Two wrist axes of a robot are driven by small servo motors through toothed belts of 5 mm pitch, 9 mm wide, and both motors carry this same pulley. The driven pulleys have 32 and 40 teeth and need reductions of 4:3 and 5:3; each has a flange that guides the belt's far edge, which leaves the near edge to this part. From the motor's flange the 14 mm shaft, with a 5 mm key, has its shoulder at 6 mm and its end at 30 mm, and the belt runs from 21 to 30 mm. Peak torque is about 1.2 N m at up to 5,200 rpm, reversing, in a dry closed housing. Yearly quantity 600.

Both reductions give 24 teeth, and so a tip diameter of 37.1 mm. The belt pull is small, 1.2 / 0.019 = 63 N, so light 6061-T6 is strong enough and keeps the inertia low on a shaft that reverses all day. 

Hub and teeth are turned as one piece. The teeth run from 20 to 31 mm, 1 mm past the belt on each side. One 2 mm flange, 3.5 mm higher than the tips, guides the near edge. The outer end has none, so the belt slips on from there.

The flange is a ring of its own, of the same alloy, 44 mm outside, 26 mm inside and 2 mm thick. It stands 5.6 mm above the floors of the grooves, so in one piece with the teeth it would stop a 50 mm hob 16 mm short, more than the whole 11 mm of teeth. The 26 mm hub runs on to the teeth at 20 mm and the hob passes out over it; after that the ring is pressed on against the teeth and staked. The program draws the two as fitted, in one solid.

Behind the flange a 26 mm hub reaches back to the shaft's shoulder, which sets the position. The key carries the torque. An M4 set screw in the hub, square to the keyway, keeps the pulley from creeping along the shaft; the 6 mm hub wall gives it enough thread.

The part in FreeCAD (millimetres):

```python
"""Motor pulley 14."""

import math
import FreeCAD as App
import Part
from FreeCAD import Vector

EDGE = 0.5  # lead-in chamfers
BELT_PITCH = 5
BELT_W = 9
BELT_LINE = 0.57
TOOTH_H, TOOTH_R, TOOTH_FLARE, TOOTH_TIP = 2.16, 1.56, 7, 0.5  # groove for 5M of JB/T 7512.2: depth, bottom radius, angle of each flank, tip radius
MOTOR_TEETH = 24
BELT_OFF = 21  # from a motor's flange to its belt
RING_D, HUB_D, RING_T = 44, 26, 2  # the motor pulley's flange: a ring that is pressed on its hub and staked, once the teeth are hobbed

shaft, key = 14, 5
keyway = shaft / 2 + 2.3  # From the axis to the floor of the hub's keyway, DIN 6885.


def polar(r, angle):
    return r * math.cos(math.radians(angle)), r * math.sin(math.radians(angle))


def spun(points):
    """The solid that an outline of radii and heights sweeps about z."""
    outline = [Vector(r, 0, z) for r, z in points]
    face = Part.Face(Part.makePolygon(outline + outline[:1]))
    return face.revolve(Vector(0, 0, 0), Vector(0, 0, 1), 360)


def tip_d(teeth):
    return round(teeth * BELT_PITCH / math.pi - 2 * BELT_LINE, 2)


def groove_line(teeth):
    """One groove on +x, from tip to tip: round tips, flared flanks and a round bottom."""
    rim = tip_d(teeth) / 2
    bottom = Vector(rim - TOOTH_H + TOOTH_R, 0, 0)
    along = Vector(*polar(1, TOOTH_FLARE), 0)
    across = Vector(*polar(1, 90 + TOOTH_FLARE), 0)
    beside = bottom + across * (TOOTH_R + TOOTH_TIP)
    flank = along * (math.sqrt((rim - TOOTH_TIP) ** 2 - beside.dot(across) ** 2) - beside.dot(along))
    foot = bottom + across * TOOTH_R
    centre = beside + flank
    outward = Vector(centre).normalize()
    halfway = (outward - across).normalize()
    side = [foot, foot + flank, centre + halfway * TOOTH_TIP, outward * rim]
    other = [Vector(v.x, -v.y, 0) for v in side]
    return [
        Part.Arc(side[3], side[2], side[1]).toShape(),
        Part.LineSegment(side[1], side[0]).toShape(),
        Part.Arc(side[0], bottom - Vector(TOOTH_R, 0, 0), other[0]).toShape(),
        Part.LineSegment(other[0], other[1]).toShape(),
        Part.Arc(other[1], other[2], other[3]).toShape(),
    ], side[3], other[3]


start, z0, z1 = 6, BELT_OFF - 1, BELT_OFF + BELT_W + 1
grub = 12
hub_r, tip_r, bore_r = HUB_D / 2, tip_d(MOTOR_TEETH) / 2, shaft / 2

pulley = spun([
    (hub_r - EDGE, start), (hub_r, start + EDGE), (hub_r, z0),
    (tip_r - EDGE, z0), (tip_r, z0 + EDGE), (tip_r, z1 - EDGE), (tip_r - EDGE, z1),
    (bore_r + EDGE, z1), (bore_r, z1 - EDGE), (bore_r, start + EDGE), (bore_r + EDGE, start),
])

line, first, last = groove_line(MOTOR_TEETH)
line += [
    Part.LineSegment(last, last * 1.1).toShape(),
    Part.LineSegment(last * 1.1, first * 1.1).toShape(),
    Part.LineSegment(first * 1.1, first).toShape(),
]
gap = Part.Face(Part.Wire(line)).extrude(Vector(0, 0, z1 - z0))
gap.translate(Vector(0, 0, z0))
pulley = pulley.cut([
    gap.rotated(Vector(0, 0, 0), Vector(0, 0, 1), i * 360 / MOTOR_TEETH)
    for i in range(MOTOR_TEETH)
])

pulley = pulley.cut(Part.makeBox(keyway, key, z1 - start, Vector(0, -key / 2, start)))

# Square to the keyway, from the hub's outside into the bore.
grub_hole = Part.makeCylinder(4 / 2, hub_r - bore_r + 1, Vector(0, hub_r, grub), Vector(0, -1, 0))
pulley = pulley.cut(grub_hole)

# the ring, as pressed on against the teeth
ring_r = RING_D / 2
flange = spun([
    (ring_r - EDGE, z0 - RING_T), (ring_r, z0 - RING_T + EDGE),
    (ring_r, z0 - EDGE), (ring_r - EDGE, z0),
    (hub_r, z0), (hub_r, z0 - RING_T),
])

result = pulley.fuse(flange).removeSplitter()
Part.show(result)
```
